A drone's liquid tank stands on four weighing cells. Your part sits between cell and tank, and nothing else may carry the tank, or the reading is wrong.

Datum: middle of the cell's top; x outward, y lengthwise, z up, square to that top. The cells stand on beams that slope 12° lengthwise, and the tank's underside slopes with them.

- Cell: raised land 24 mm in x by 28 mm in y; two M4 threads at y ±9. The rest of its 44 mm length lies 2 mm lower.
- Tank: its foot comes down from above, with a flat underside. Its side wall is at x = 13, and a boss with an M6 thread stands out to x = 16, at z = 27.5. 
- The plastic tank's width scatters by up to 3 mm a side.

Load: 17 kg at rest, an estimated 150 kg down in a landing. Flight must not lift the tank off. Fertiliser. 1,200 a year.

The part needs a floor under the tank and a wall beside it, the same all along its length. So it is an L-shaped extrusion in 6063, sawn to the cell's 44 mm, drilled in a jig and anodised.

The floor is 4 mm thick and bears on the cell's land alone; its ends hang 2 mm clear. Two countersunk M4 screws hold it, so their heads don't touch the tank.

The wall is also 4 mm thick and starts at x = 19, 3 mm outside the boss. An M6 shoulder screw, 8 mm in diameter and 10 mm long, goes into the boss. Its shoulder spans that gap and the wall and leaves another 3 mm under its head. The tank can thus sit 3 mm to either side without pushing the cell, while the screw holds it down and lengthwise. The hole is 9 mm for the 8 mm shoulder.

The wall rises to 38.5 mm, and its inner top edge is bevelled to guide the tank in.

The model, in CadQuery:

```python
"""Tank saddle. The origin lies 47.5 below the middle of the cell's top."""

import cadquery as cq

BEAM_X = 180
BEAM_W = 30
BEAM_H = 65
BEAM_OUT = BEAM_X + BEAM_W / 2
SEAT_T = 5
FOOT_X = BEAM_OUT - 2
BOSS_FLANGE = (24, 3)
TANK_BOLT_Z, TANK_BOLT, TANK_FLOAT = 75, (8, 10), 3  # shoulder screws hold the tank down and lengthwise; across, they slide as far as its width scatters
CELL_SIZE = (26, 44, 10)
SADDLE_T = 4
SADDLE_SCREW_PITCH = 18
CELL_TOP = BEAM_H / 2 + SEAT_T + CELL_SIZE[2]
TANK_FLOOR = CELL_TOP + SADDLE_T
CLEAR = {3: 3.4, 4: 4.5, 5: 5.5, 6: 6.6, 8: 8.4}
SIDES = (1, -1)

BOSS_X = FOOT_X - BEAM_X + BOSS_FLANGE[1]
SADDLE_IN, SADDLE_OUT, SADDLE_TOP = BOSS_X + TANK_FLOAT, BOSS_X + TANK_FLOAT + SADDLE_T, TANK_BOLT_Z + 11
SADDLE_SECTION = [(-12, CELL_TOP), (SADDLE_OUT, CELL_TOP, 3), (SADDLE_OUT, SADDLE_TOP, 1), (SADDLE_IN + 2, SADDLE_TOP), (SADDLE_IN, SADDLE_TOP - 4), (SADDLE_IN, TANK_FLOOR, 3), (-12, TANK_FLOOR, 2)]


def make_tank_saddle():
    """Stands on the weighing cell alone; the tank lies in it and is bolted to it, so nothing bears past the cell."""
    part = cq.Workplane("XZ").polyline([c[:2] for c in SADDLE_SECTION]).close().extrude(CELL_SIZE[1] / 2, both=True)
    for x, z, radius in [c for c in SADDLE_SECTION if len(c) > 2]:
        part = part.edges("|Y").edges(cq.selectors.NearestToPointSelector((x, 0, z))).fillet(radius)
    return (
        part.copyWorkplane(cq.Workplane("XY", origin=(0, 0, TANK_FLOOR)))
        .pushPoints([(0, side * SADDLE_SCREW_PITCH / 2) for side in SIDES])
        .cskHole(CLEAR[4], 9, 90)
        .copyWorkplane(cq.Workplane("YZ", origin=(SADDLE_OUT, 0, TANK_BOLT_Z)))
        .hole(TANK_BOLT[0] + 1)
    )


result = make_tank_saddle()
```
